The elbow gear of a robot arm is turned by a belt from a motor lower in the link. This is the driven pulley, on the gear's input shaft. Measure z outward from the cheek's inner face, in mm.

- Shaft: 13.99 across from z 16.5 to its end at 37.5, with a flat 0.6 deep round z 32.5.
- Belt: AT5, 10 wide, centred at z 22. The motor's pulley has 32 teeth and side rims; the shaft must turn at 0.8 of the motor's speed.
- Inward, a fixed bearing flange ends at z 14.5.
- Outward, the inside of a plastic cover lies at z 40.
- Peak torque 3 N m, in both directions.
- The pulley is fitted after the shaft is in place.
- One for each arm, 1,000 a year.

A speed of 0.8 from 32 teeth calls for 40 teeth, or 62.4 mm over the teeth. The pulley is sawn from toothed 6061-T6 bar, turned, tapped and anodised.

The toothed part is 11 mm long, from z 16.5 to 27.5, and clears the bearing flange by 2 mm. It has no rims, because those on the motor's pulley already guide the belt.

The hub points outward, where the fitter can reach its screws with the cover off. It is 32 mm across and ends flush with the shaft at z 37.5, 2.5 mm short of the cover. Its 9 mm wall gives two M5 set screws a full thread. They stand at right angles, one of them on the flat. At 3 N m the force at the shaft's surface is 3 / 0.007 = 430 N.

CAD program (CadQuery, mm):

```python
"""J3 pulley."""

import math
import cadquery as cq

EDGE = 0.3

# The AT5 belt stage
PITCH, WIDTH, TEETH = 5, 10, 40
FLOOR, DEPTH, TIP = 2.6, 1.2, 0.5     # AT5: floor width, depth, radius of the tips

# Teeth about z = middle, a hub up to z = hub_end, and two set screws at right angles
bore, middle, hub, hub_end = 14, 22, 32, 37.5
screw, screw_z = 5, 32.5

od = round(TEETH * PITCH / math.pi - 1.22, 2)
r = od / 2
low, high = middle - WIDTH / 2 - 0.5, middle + WIDTH / 2 + 0.5


def section():
    """Corners of the toothed bar: 50 degree grooves, on whose floors the belt's teeth seat."""
    mouth = FLOOR / 2 + DEPTH * math.tan(math.radians(25))
    x_tip = math.sqrt(r * r - mouth * mouth)
    groove = [(x_tip, -mouth), (r - DEPTH, -FLOOR / 2), (r - DEPTH, FLOOR / 2), (x_tip, mouth)]
    turns = [math.radians(360 * (k + 0.5) / TEETH) for k in range(TEETH)]
    return [
        (x * math.cos(a) - y * math.sin(a), x * math.sin(a) + y * math.cos(a))
        for a in turns
        for x, y in groove
    ]


# Turned blank, with a chamfer on each outer edge
blank = (
    cq.Workplane("XZ")
    .polyline([
        (bore / 2 + EDGE, low),
        (r - EDGE, low),
        (r, low + EDGE),
        (r, high - EDGE),
        (r - EDGE, high),
        (hub / 2, high),
        (hub / 2, hub_end - EDGE),
        (hub / 2 - EDGE, hub_end),
        (bore / 2 + EDGE, hub_end),
        (bore / 2, hub_end - EDGE),
        (bore / 2, low + EDGE),
    ])
    .close()
    .revolve(360, (0, 0), (0, 1))
)

# Toothed bar with rounded tips, and the gaps around it
bar = (
    cq.Workplane("XY", origin=(0, 0, low))
    .polyline(section())
    .close()
    .extrude(high - low)
    .edges("|Z")
    .filter(lambda e: math.hypot(e.Center().x, e.Center().y) > r - DEPTH / 2)
    .fillet(TIP)
)
gaps = cq.Workplane("XY", origin=(0, 0, low)).circle(r + 1).extrude(high - low).cut(bar)

# Set screw holes, from the hub into the bore
screw_x = cq.Workplane("YZ", origin=(0, 0, screw_z)).circle(screw / 2).extrude(hub / 2 + 1)
screw_y = cq.Workplane("XZ", origin=(0, 0, screw_z)).circle(screw / 2).extrude(hub / 2 + 1)

result = blank.cut(gaps).cut(screw_x).cut(screw_y)
```
